A long grain auger hangs in two bearings, one on a deck and one on a foot plate below. This part holds the foot under the deck.

Datum: the auger's axis, and the deck's underside.
- Auger shaft: 25.4 mm. It must go in and out sideways, from the side away from the foot's upstand.
- Foot: a level plate whose top is 402 mm down, bent up with a 5 mm inside radius into an upstand. The upstand's near face is 40 mm from the axis and its top edge is 311 mm down.
- Bearing bolts at deck and foot: 49.5 mm to each side of the axis, with heads 18.5 mm across corners.
- Load: up to 1 kN sideways at the lower bearing, 420 mm down, toward or away from the upstand.
- Damp, dusty bin.
- Three per machine, so 450 a year.

A channel open toward the auger's way in is stiff, yet lets the shaft swing in from the side. I bend it from 4 mm S235, 64 mm wide and 38 deep. Its back lies flat on the foot's upstand. The shaft then has 15 mm to each flange, and the flanges stay about 8 mm clear of the bearing bolts.

At the deck the bending moment is 1 kN × 0.42 m = 420 N m. The section, with its rounded bends, has 2.78 cm³, so the stress is 151 MPa, under the 235 MPa yield.

The leg is 396 mm long and stops 6 mm above the foot plate, clear of the 5 mm bend radius. That leaves 85 mm of overlap on the upstand for the welds. The lower corners of the flanges are cut off at 45°. Laser cutting and one brake setup make it, and it is zinc plated with the welded frame.

CAD program (CadQuery, mm):

```python
"""Bearing leg. z is up; the auger's axis is at x = -77, y = 0, and the deck's underside at z = 26."""

import cadquery as cq

DECK_T = 4
DECK_Z = 30
LEG_W, LEG_DEEP, LEG_T, LEG_X, LEG_MITRE = 64, 38, 4, -37, 28
FOOT_T = 5
FOOT_Z = -376
LEG_END = FOOT_Z + FOOT_T + 1

tip = LEG_X - LEG_DEEP
height = DECK_Z - DECK_T - LEG_END

inside = (
    cq.Workplane("XY", origin=(tip, 0, LEG_END))
    .box(LEG_DEEP - LEG_T, LEG_W - 2 * LEG_T, height, centered=(False, True, False))
    .edges("|Z and >X")
    .fillet(LEG_T)
)
mitre = (
    cq.Workplane("XZ")
    .polyline([(tip, LEG_END), (tip + LEG_MITRE, LEG_END), (tip, LEG_END + LEG_MITRE)])
    .close()
    .extrude(LEG_W, both=True)
)
leg = (
    cq.Workplane("XY", origin=(tip, 0, LEG_END))
    .box(LEG_DEEP, LEG_W, height, centered=(False, True, False))
    .edges("|Z and >X")
    .fillet(2 * LEG_T)
    .cut(inside)
    .cut(mitre)
)

result = leg
```
